To change the water, the user unscrews a cap low on the chiller's rear panel and lets the tank run out. Please design that cap.

It goes on a white polypropylene fitting with a male M14 × 1.5 thread. The threaded nose stands 10 mm out from a hexagonal flange and ends in a flat face with an 8.2 mm opening. A flat rubber disc, 14.5 mm across and 2 mm thick, seals on that face. It should be squeezed by about 0.3 mm and must stay in the cap when the cap is off.

The pressure is only the water standing above it, about 0.03 bar. The nose's axis is 29 mm above the ground. Wet fingers turn the cap every month or so, without tools. Distilled water touches it. 3,000 a year.

The pressure is slight: 0.003 MPa on the 8.2 mm opening pushes with 0.16 N. So the cap can be plain polypropylene, like the fitting it screws on. It is injection moulded on a core that unscrews, which leaves a full thread without a parting line.

The cap is 12 mm long and about 18 mm across, with 2.5 mm of end wall. The bore is 9.5 mm deep. The disc takes the bottom 2 mm, and the nose screws into the first 7.8 mm, about five turns. The thread must still run the full 9.5 mm to the end wall: a plain 14 mm seat behind its 12.4 mm crests would trap the core. The disc's soft edge gives way to the last turn.

With the disc squeezed by 0.3 mm, the cap's rim still stands 2.2 mm off the fitting's hexagon. The rubber therefore always meets the nose before the rim can touch. The disc is 0.5 mm larger than the 14 mm bore, so it stays in when the cap comes off.

The outside tapers slightly for the mould, and its outer end is rounded by 2 mm. It is smooth, which gives wet fingers less hold than ribs would.

CAD program (OpenSCAD, mm):

```openscad
// Drain cap, stood on its open rim: z runs along the nose's axis, away from the panel.

$fn = 96;

BULKHEAD = 14;
DRAIN_CAP_D = 18;
DRAIN_CAP_H = 12;
CAP_WALL = 2.5;
TOP_FILLET = 2;
eps = 0.01;

r = DRAIN_CAP_D / 2;
h = DRAIN_CAP_H;

module rod(d, z0, z1) {
    translate([0, 0, z0])
        cylinder(d = d, h = z1 - z0);
}

// Slightly tapered body with a rounded top edge
module body() {
    taper = atan(0.2 / h);
    fillet_x = r - TOP_FILLET * (1 - sin(taper)) / cos(taper);
    steps = $fn / 4;

    rotate_extrude()
        polygon(concat(
            [[0, 0], [r + 0.2, 0]],
            [for (i = [0 : steps])
                let (a = taper + (90 - taper) * i / steps)
                [fillet_x + TOP_FILLET * cos(a), h - TOP_FILLET + TOP_FILLET * sin(a)]],
            [[0, h]]
        ));
}

difference() {
    body();
    rod(BULKHEAD, -eps, h - CAP_WALL);
}
```
